Low in the column of a wheeled hospital trainer stands a battery pack that staff change through a rear hatch. Design the seat it stands on.

- The pack is 170 mm wide, 90 deep and 220 high, weighs 4.6 kg and has edges rounded by 5 mm.
- The seat is carried by the top of a 60 mm deep steel beam. Depths count from the beam's front edge.
- The pack's front must lie 4 mm behind that edge, and its rear overhangs the beam.
- The column's back panel is at 107 mm.
- The pack must not walk forward or back when the trainer rolls over door sills. A separate strap holds it sideways and higher up.
- To change it, staff lift it by no more than 25 mm and draw it out to the rear.
- Quantity: 120 a year.

A shallow channel does this: a floor with a lip in front and one behind, open at the ends because the strap holds the pack sideways. It is 3 mm S235, laser-cut and folded twice, and welds straight to the steel beam.

The lips are 92 mm apart inside, which leaves 1 mm on each side of the pack. They stand 19 mm above the floor: enough to catch the pack on a sill, and low enough to clear with a 25 mm lift. The inside bend radius is 3 mm, so the pack's 5 mm edges don't ride up on it.

Folded sheet needs that room. The width between two folds can stray by 0.5 mm, and lips that lean in by 1° take another 0.7 mm at their tops: 1.2 mm in all, of the 2 mm that the pack has to spare. Lips only 0.3 mm off the pack on each side would fall 0.6 mm short of that, and a pack could jam.

The floor is as long as the pack, 170 mm, and has a window of 140 x 60 mm. From the beam's front edge the tray reaches from 0 to 98 mm, so it stays 9 mm off the back panel.

CAD program (build123d, mm):

```python
"""Battery tray. The origin is on the beam's top, under the middle of the pack and 49 behind the beam's front edge; y points to the rear."""

import math
from build123d import *

X, Y, Z = Vector(1, 0, 0), Vector(0, 1, 0), Vector(0, 0, 1)
BATTERY = (170, 90, 220)
TRAY_T = 3


def block(xs, ys, zs, r=0, along=Axis.Z, mode=Mode.ADD):
    """A box between limits, with its edges along one axis rounded."""
    low, size = zip(*((min(v), abs(v[1] - v[0])) for v in (xs, ys, zs)))
    box = Solid.make_box(*size, Plane(low))
    add(box.fillet(r, box.edges().filter_by(along)) if r else box, mode=mode)


def pocket(xs, ys, zs, r=0, along=Axis.Z):
    block(xs, ys, zs, r, along, Mode.SUBTRACT)


def path_through(points, closed=False):
    """Lines through points (u, v), with an arc at each one that is given as (u, v, radius)."""
    spots, corners = [Vector(p[0], p[1]) for p in points], []
    for k, p in enumerate(spots):
        if len(points[k]) < 3:
            corners.append([p])
            continue
        a, b, r = (spots[k - 1] - p).normalized(), (spots[(k + 1) % len(spots)] - p).normalized(), points[k][2]
        half = math.acos(a.dot(b)) / 2
        corners.append([p + a * (r / math.tan(half)), p + (a + b).normalized() * (r / math.sin(half) - r), p + b * (r / math.tan(half))])
    edges = []
    for k, corner in enumerate(corners):
        if len(corner) == 3:
            edges.append(Edge.make_three_point_arc(*corner))
        if closed or k + 1 < len(corners):
            edges.append(Edge.make_line(corner[-1], corners[(k + 1) % len(corners)][0]))
    return Wire(edges)


def outline(points):
    return Face(path_through(points, closed=True))


def both_halves(points, across=0):
    """The points and their mirror images; across names the coordinate that changes its sign."""
    return [*points, *(tuple(-c if i == across else c for i, c in enumerate(p)) for p in reversed(points) if p[across])]


def beside(points, gap):
    """The same open path, gap to its left."""
    spots = [Vector(p[0], p[1]) for p in points]
    normals = [Z.cross(b - a).normalized() for a, b in zip(spots, spots[1:])]
    moved = []
    for k, p in enumerate(spots):
        a, b = normals[max(k - 1, 0)], normals[min(k, len(normals) - 1)]
        q = p + (a + b) * (gap / (1 + a.dot(b)))
        moved.append((q.X, q.Y, *(r - math.copysign(1, a.cross(b).Z) * gap for r in points[k][2:])))
    return moved


def bent(points, t):
    """The section of a sheet t thick along a centre line."""
    return beside(points, t / 2) + beside(points, -t / 2)[::-1]


def prism(points, along, limits, mode=Mode.ADD):
    """An outline in (y, z), (x, z) or (x, y), extruded along "x", "y" or "z" between limits."""
    plane, way = {"x": (Plane.YZ, X), "y": (Plane.XZ, Y), "z": (Plane.XY, Z)}[along]
    extrude(Pos(way * limits[0]) * (plane * outline(points)), limits[1] - limits[0], dir=way, mode=mode)


def about(half, middle=0):
    return middle - half, middle + half


lip = (BATTERY[1] + TRAY_T) / 2 + 1  # 1 off the pack on each side: the folds can take 1.2 of the 2 in all
with BuildPart() as tray:
    prism(bent(both_halves([(lip, 22), (lip, TRAY_T / 2, 1.5 * TRAY_T)]), TRAY_T), "x", about(BATTERY[0] / 2))
    pocket(about(70), about(30), (0, TRAY_T), 10)

result = tray.part
```
